All plugs and air hoses of a motor-driven slide enter at one end, through a window in its end wall. Design the panel that closes the window and holds the sockets.
- Window: 150 x 28 mm with 8.5 mm corner radii. Its centre is the datum.
- The wall has M4 threads at 83 mm to each side and 13 mm above and below.
- On the centre line, across: two M23 sockets with M20 x 1.5 threads at −60 and −18, two air unions with M12 x 1 at 16 and 36, one M12 socket with M16 x 1.5 at 62.
- A rating plate begins 22 mm above the centre; the mounting face is 37 mm below.
- Plugs are pushed in and screwed up by hand. Dust and splashes must stay out, and the panel earths the sockets to the wall.
- Yearly need: 300.

The panel has to seal, earth and hold threads, and a flat plate does all three. It is 180 x 40 x 5 mm, so it overlaps the window by 15 mm at the ends and 6 mm above and below, which gives sealant a continuous land. Its upper edge stays 2 mm under the rating plate.

The sockets screw straight into the panel. Five millimetres give just over three turns of the 1.5 mm threads, and no nuts have to be reached from inside the slide.

I mill it from flat aluminium bar, with all the threads cut from the front. It is tumbled, since hands meet its edges, and left bare, because an anodised face would insulate the sockets from the wall. Four M4 screws pass through plain 4.5 mm holes outside the window.

CAD program (CadQuery, mm):

```python
"""Connector panel."""

import cadquery as cq

PANEL_W = 180
PANEL_H = 40
PANEL_T = 5
PANEL_R = 4
PANEL_SCREWS = [(sy * 83, sz * 13) for sy in (-1, 1) for sz in (-1, 1)]
POWER_Y, RESOLVER_Y, AIR_Y, SIGNAL_Y = -60, -18, (16, 36), 62
CLEARANCE = {2.5: 2.9, 3: 3.4, 4: 4.5, 5: 5.5, 6: 6.6, 10: 11}

PANEL_HOLES = {
    "screws": (CLEARANCE[4], PANEL_SCREWS),
    "M23 sockets": (20, [(y, 0) for y in (POWER_Y, RESOLVER_Y)]),  # M20 x 1.5 to EN 60423
    "M12 socket": (16, [(SIGNAL_Y, 0)]),  # M16 x 1.5 to EN 60423
    "air unions": (12, [(y, 0) for y in AIR_Y]),
}

panel = (
    cq.Workplane("XY")
    .box(PANEL_W, PANEL_H, PANEL_T, centered=(True, True, False))
    .edges("|Z")
    .fillet(PANEL_R)
)

for d, points in PANEL_HOLES.values():
    panel = (
        panel.faces(">Z")
        .workplane(origin=(0, 0, PANEL_T))
        .pushPoints(points)
        .cskHole(d, d + 0.6, 90)
    )

result = panel
```
